- Carries a small computer upright on the column inside a robot's trunk.
- Column: two slotted pillars with upright slots 150 mm apart, which take M5 slot nuts at any height. The part lies against their flat rear faces.
- Computer: 0.38 kg, 120 × 100 × 28 mm, on a flange with four holes for M4 screws, 100 mm apart across and 112 mm in height. It cools itself through its case, and must come off from the rear with one screwdriver.
- Room: 300 mm wide and 245 mm high.
- Worst load: three times the computer's weight, about 11 N, when the robot hits a threshold.
- Warm, dry air. One per robot, 150 a year.

Two flat pillars and a flat flange ask for nothing more than a flat plate between them. I cut it by laser from 3 mm aluminium, with no bends and no finish.

It is 176 × 180 mm. Four 5.5 mm holes at 150 × 150 mm meet the pillars' slots, and the wide spacing in height keeps the plate from rocking. With 11 N to carry, strength doesn't set the thickness; 3 mm gives pressed-in nuts a firm seat.

Those nuts are the main choice. Nobody can hold a loose nut behind the plate once it is on the column, so four self-clinching M4 nuts sit in 5.4 mm holes at 100 × 112 mm. The computer then comes off from the rear with its four screws.

A 90 × 70 mm window opens the back of the case to the air and saves about 50 g.

The part in CadQuery (millimetres):

```python
"""Board tray, drawn lying flat: x runs across the column and y up it, and z = 0 lies on the pillars. The nuts are pressed in from that face."""

import cadquery as cq

CLEAR = {2.2: 2.5, 3: 3.4, 4: 4.5, 5: 5.5, 6: 6.6}  # clearance holes
CLINCH = {3: 4.2, 4: 5.4}  # holes for self-clinching nuts
SHEET = 3
INTERFACE_HOLES = (100, 112)
PILLAR_X = 75
BOARD_TRAY_SIZE, BOARD_TRAY_PITCH = (176, 180), 150

window = cq.Workplane("XY").rect(90, 70).extrude(SHEET).edges("|Z").fillet(12)

tray = (
    cq.Workplane("XY")
    .rect(*BOARD_TRAY_SIZE)
    .extrude(SHEET)
    .edges("|Z")
    .fillet(8)
    .cut(window)
)

holes = (
    cq.Workplane("XY")
    .rarray(2 * PILLAR_X, BOARD_TRAY_PITCH, 2, 2)
    .circle(CLEAR[5] / 2)
    .extrude(SHEET)
)
nut_holes = (
    cq.Workplane("XY")
    .rarray(*INTERFACE_HOLES, 2, 2)
    .circle(CLINCH[4] / 2)
    .extrude(SHEET)
)

result = tray.cut(holes).cut(nut_holes)
```
